- Where it works: under a hobby servo, in line with its output. A flat arm has to swing there by up to 90° each way and must not drop off.
- Datum: the underside of the servo's boss.
- Boss: Ø6, with a seat Ø4 and 1 mm deep; beyond the seat, an M2 thread 7 mm long.
- Arm: anodised aluminium, 2 mm thick, with a 4 mm eye in an end 6.2 mm wide. It needs a few tenths of a millimetre of end play.
- Room: a fixed frame stands 4 mm from the axis on one side.
- Load: about 50 N sideways at worst, slow swinging, no lubrication, dry room.
- Members must be able to take it off with a screwdriver.
- 20 a year.

A screw alone would let the arm rub on its thread, so I put a headed bush round it. Brass runs dry against anodised aluminium and turns cleanly; at 20 a year it is a short lathe job from bar.

The shank is 3.9 mm, which gives 0.1 mm of play in the 4 mm eye and lets the same diameter enter the boss's seat. The seat, not the screw, then takes the side load. Its length adds up as 1 mm in the seat, 2 mm of arm and 0.4 mm of end play: 3.4 mm. When the screw is tight the bush bottoms in the seat and the arm stays free.

The head is 6 mm across and 1 mm thick. It overlaps the eye by 1 mm all round and stays 1 mm clear of the frame. A 2.2 mm bore passes the M2 screw and leaves a 0.85 mm wall. The tip has a 0.3 mm chamfer to find the seat.

The model, in FreeCAD:

```python
"""Pivot. A headed bush, its head on z = 0; the underside of the servo's boss, the datum, then lies at z = 3.4. It passes through the pivot arm's eye and is screwed into the seat of the servo's idler boss."""

import FreeCAD as App
import Part
from FreeCAD import Vector

IDLER_SEAT = 1
SHEET = 2  # the arm's thickness
PIVOT_D = 6
PIVOT_T = 1
PIVOT_BORE = 2.2
PIN_D = 3.9
END_PLAY = 0.4
PIN_CHAMFER = 0.3
PIN_L = IDLER_SEAT + SHEET + END_PLAY

head = Part.makeCylinder(PIVOT_D / 2, PIVOT_T)
pin = Part.makeCylinder(PIN_D / 2, PIVOT_T + PIN_L)
top_edge = max(pin.Edges, key=lambda e: e.CenterOfMass.z)
pin = pin.makeChamfer(PIN_CHAMFER, [top_edge])
bore = Part.makeCylinder(PIVOT_BORE / 2, PIVOT_T + PIN_L + 2, Vector(0, 0, -1))
pivot = head.fuse(pin).cut(bore).removeSplitter()

result = pivot
Part.show(result)
```
